To know where the winch drum stands, the servo takes a drive off the lower end of its steel output shaft. Design the pinion for it. Datum: the shaft's end face, with z up into the shaft.

The shaft is hollow from below: 4.0 mm bore with a flat 1.6 mm from the axis, 13 mm deep and narrowing by half a degree a side. The mating wheel is acetal, 28 teeth, module 0.3, 20°, shift -0.2, axis 6.32 mm away including 0.02 of easing, teeth between -2.0 and -0.8. Another gear turns below, its top at -2.6. The shaft goes in from above through a 6 mm bearing with your pinion already on it. It turns four and a half times end to end, almost without load, but any slip shifts the sail's position. 20,000 a year.

Slip is the thing to rule out, since load is next to nothing. A shank with a flat goes 3 mm up into the shaft's bore, so the flat fixes the angle and the press fit only holds it in. The shank is 0.04 mm oversize and drafted like the bore, with a chamfered tip to start it.

The distance calls for 14 teeth, shifted out by 0.2 module. They are 4.92 mm across, so the pinion follows the shaft through the 6 mm bearing. The toothed part is 2 mm long, from the shaft's end face, on which it seats, down to the underside of the mating wheel.

It is injection moulded in acetal, shank and teeth in one. The gate sits in the middle of the lower face, where 0.6 mm remains above the next gear, enough for a gate mark of up to 0.5 mm.

CAD program (FreeCAD, mm):

```python
"""Feedback pinion. Origin where it seats on the end of the output shaft; its flatted shank is pressed into the shaft."""

import math
import FreeCAD as App
import Part
from FreeCAD import Vector

EDGE = 0.3
DRAFT = 0.5
PRESS = 0.04


class Gear:
    def __init__(self, module, teeth, shift, short=0, thin=0.1, angle=20):
        self.module, self.teeth, self.shift = module, teeth, shift
        self.short, self.thin, self.angle = short, thin, angle


SENSE_PINION = Gear(0.3, 14, 0.2, 0, 0.05)


def tip_d(gear):
    return gear.module * (gear.teeth + 2 * (1 + gear.shift - gear.short))


def polar(radius, angle, z=0):
    return Vector(radius * math.cos(angle), radius * math.sin(angle), z)


SHAFT_BORE = 4
SHAFT_FLAT = 1.6
SENSE_PINION_W, SHANK_L = 2, 3


def teeth(gear, z=0):
    """The outline of a spur gear at level z, one tooth on +x, with fully rounded roots."""
    alpha, pitch_r = math.radians(gear.angle), gear.module * gear.teeth / 2
    base_r, root_r = pitch_r * math.cos(alpha), pitch_r - gear.module * (1.25 - gear.shift)
    foot_r = math.hypot(base_r, pitch_r * math.sin(alpha) - gear.module * (1 - gear.shift) / math.sin(alpha))
    tip_r = tip_d(gear) / 2
    thick = (math.pi / 2 + 2 * gear.shift * math.tan(alpha) - gear.thin) / gear.teeth
    rolls = [(r, math.acos(base_r / r)) for r in (foot_r, (foot_r + tip_r) / 2, tip_r)]
    flank = [(r, thick + math.tan(alpha) - alpha - math.tan(roll) + roll) for r, roll in rolls]
    step, edges = 2 * math.pi / gear.teeth, []
    for middle in (k * step for k in range(gear.teeth)):
        rise = [polar(r, middle - a, z) for r, a in flank]
        fall = [polar(r, middle + a, z) for r, a in flank]
        land = (rise[2], polar(tip_r, middle, z), fall[2])
        root = (fall[0], polar(root_r, middle + step / 2, z), polar(foot_r, middle + step - flank[0][1], z))
        edges += [Part.Arc(*arc).toShape() for arc in (rise, land, fall[::-1], root)]
    return Part.Face(Part.Wire(edges))


def flatted(d, flat, length):
    """A round with one flat, which lies that far from the axis toward +y; its sides lean in by the draft."""
    end_r = d / 2 - length * math.tan(math.radians(DRAFT))
    # The seam of the cone is turned to +y, where the flat removes it
    cone = Part.makeCone(d / 2, end_r, length).rotated(Vector(0, 0, 0), Vector(0, 0, 1), 90)
    beyond = Part.makeBox(2 * d, d, length + 2, Vector(-d, flat, -1))
    return cone.cut(beyond.rotated(Vector(0, flat, 0), Vector(1, 0, 0), DRAFT))


shank = flatted(SHAFT_BORE + PRESS, SHAFT_FLAT + PRESS / 2, SHANK_L)
shank = shank.makeChamfer(EDGE, [e for e in shank.Edges if e.CenterOfMass.z > SHANK_L - 0.001])
gear = teeth(SENSE_PINION, -SENSE_PINION_W).extrude(Vector(0, 0, SENSE_PINION_W))
pinion = shank.fuse(gear).removeSplitter()

result = pinion
Part.show(result)
```
